On a gantry, cables and hoses reach the vertical slide through an energy chain that lies behind the bridge. This bracket is fixed to the back of the slide and carries the chain's moving end over the bridge.

Datum: the slide's back face, on its centre line, level with the chain's seat; x sideways, y to the rear.
- Slide: 136 mm wide; a vertical slot at x = 48 takes M6 nuts at any height.
- Chain end and cable clamp: two M4 screws through the seat at x = 126, y = 219 and 314.
- The bridge's carriage lies behind the slide, its top 34 mm below the seat; the bridge's own top is 54 mm below.
- Chain and leads pull down with up to 50 N, at 500 mm/s to and fro.
- Indoors; one per machine, 20 a year.

A single folded sheet does this: an upright against the slide and a level arm, laser cut from 4 mm S235 and powder coated. The upright points up, because the carriage is just below. The arm's underside clears it by 30 mm.

Two 6.6 mm holes, 20 and 46 mm above the seat, use the one slot. The chain sits 78 mm to the side of it, so the arm starts 125 mm wide, from the slot across to the chain. A slanting cut then narrows it to 70 mm at y = 170.

50 N at 266 mm is 13.3 Nm. Spread over the whole fold, that would give 13,300 / (125 x 4² / 6) = 40 MPa, but the slide ends at x = 68 and backs only 32 mm of it. If that strip takes it all, it sees 13,300 / (32 x 4² / 6) = 156 MPa, still below the 235 MPa at which S235 yields. Even if it were 70 mm wide all along, the arm would sag only 4 mm, and the give of the upright beside the slot adds about 3, which a chain does not mind. It ends at 325 mm, 11 beyond the last screw.

The model, in CadQuery:

```python
"""Cable arm. x = 0 is the middle of the slide."""

import cadquery as cq

CLEAR = {3: 3.4, 4: 4.5, 5: 5.5, 6: 6.6, 8: 9, 10: 11}
TUBE = 60
BASE_SLOT_Y = 48
CAR_TOP = 130
SADDLE_T = 15
SADDLE_TOP = CAR_TOP + SADDLE_T
Z_ARM_T = 4
Z_ARM_W = 70
Z_ARM_L = 325
Z_ARM_X = 126
Z_ARM_EDGE, Z_ARM_TAPER, Z_ARM_SCREWS = 12, (20, 170), (20, 46)
CHAIN_OFF = 5  # the chain is set out this far from the bridge's back, to pass the screw heads there
GRIP_SCREWS = (9, 104)


def folded(x, length, height, t, width):
    """Sheet folded to an L, bent at an inside radius of one thickness."""
    return (
        cq.Workplane("YZ", origin=(x, 0, 0))
        .polyline([(0, height), (0, -t), (length, -t), (length, 0), (t, 0), (t, height)])
        .close()
        .extrude(width)
        .edges("<Y and <Z")
        .fillet(2 * t)
        .edges(cq.selectors.NearestToPointSelector((x + width / 2, t, 0)))
        .fillet(t)
    )


root, inner, outer, t = BASE_SLOT_Y - Z_ARM_EDGE, Z_ARM_X - Z_ARM_W / 2, Z_ARM_X + Z_ARM_W / 2, Z_ARM_T

arm = folded(root, Z_ARM_L, Z_ARM_SCREWS[1] + Z_ARM_EDGE, t, outer - root)

taper = (
    cq.Workplane("XY")
    .polyline([(root, Z_ARM_TAPER[0]), (inner, Z_ARM_TAPER[1]), (inner, Z_ARM_L), (root, Z_ARM_L)])
    .close()
    .extrude(-t)
)
base_holes = (
    cq.Workplane("XZ")
    .pushPoints([(BASE_SLOT_Y, z) for z in Z_ARM_SCREWS])
    .circle(CLEAR[6] / 2)
    .extrude(-t)
)
grip_holes = (
    cq.Workplane("XY")
    .pushPoints([(Z_ARM_X, SADDLE_TOP + TUBE + CHAIN_OFF + y) for y in GRIP_SCREWS])
    .circle(CLEAR[4] / 2)
    .extrude(-t)
)

result = arm.cut(taper).cut(base_holes).cut(grip_holes)
```
